Sensors hang from two tubular rails under a drone. Rubber grommets hold the rails but would let them creep lengthwise, so each rail needs a stop near both ends. Datum: the rail's middle, on its axis.

- Rail: 12 mm carbon tube, with a horizontal 3.2 mm cross hole 74 mm from the datum.
- The grommet's face is 79.5 mm from the datum; its lip is 18 mm across.
- The drone's belly is 12 mm above the rail's axis.
- A hard landing pushes 2.2 kg along the rails at three times gravity, or about 32 N on one stop.
- The rubber must stay free to damp vibration.
- Removable, for outdoor use; 160 a year.

With only 32 N to hold, a printed ASA ring is ample. An M3 bolt through the rail's cross hole takes the push. It bears on 5.8 mm of plastic in all, which gives about 2 MPa.

The ring is 20 mm across, enough to cover the grommet's 18 mm lip, and leaves 2 mm under the belly. It is 10 mm long and centred on the hole, so it stands 0.5 mm from the rubber. The grommet can work freely until the rail really shifts.

Two flats, 18 mm apart, seat the bolt's head and nut. The bolt lies level, so neither comes near the belly. The bore is 12.2 mm, with a small chamfer at both ends to start it on the rail. I print it solid, standing on its end, so the layers run round the rail. The part is the same from either end and fits all four places.

The part in build123d (millimetres):

```python
"""Rail stop. The origin is the ring's middle, on the rail's axis and 74 mm from the datum; y runs along the rail and z is up."""

from build123d import *

UP = (0, 0, 1)
ON = (Align.CENTER, Align.CENTER, Align.MIN)
CUT = Mode.SUBTRACT
CLEAR = {2.5: 2.9, 3: 3.4, 4: 4.5}
LEAD_IN = 0.4
PRINT_PLAY = 0.2
RAIL_D = 12
STOP_D = 20
STOP_W = 10
STOP_FLAT = 9


def facing(at, way=UP):
    """A place at that point with its z axis along way."""
    return Location(Plane(origin=at, z_dir=way))


def peg(at, way, d, length, mode=Mode.ADD):
    with Locations(facing(at, way)):
        Cylinder(d / 2, length, align=ON, mode=mode)


def countersink(at, way, d, sink):
    with Locations(facing(at, way)):
        Cone(sink / 2, d / 2, (sink - d) / 2, align=ON, mode=CUT)


with BuildPart() as stop:
    with BuildSketch(Plane.XZ):
        Circle(STOP_D / 2)
        Rectangle(2 * STOP_FLAT, STOP_D, mode=Mode.INTERSECT)
        Circle((RAIL_D + PRINT_PLAY) / 2, mode=CUT)
    extrude(amount=STOP_W / 2, both=True)
    for s in (-1, 1):
        countersink((0, s * STOP_W / 2, 0), (0, -s, 0), RAIL_D + PRINT_PLAY, RAIL_D + PRINT_PLAY + 2 * LEAD_IN)
    peg((-STOP_D, 0, 0), (1, 0, 0), CLEAR[3], 2 * STOP_D, CUT)

result = stop.part
```
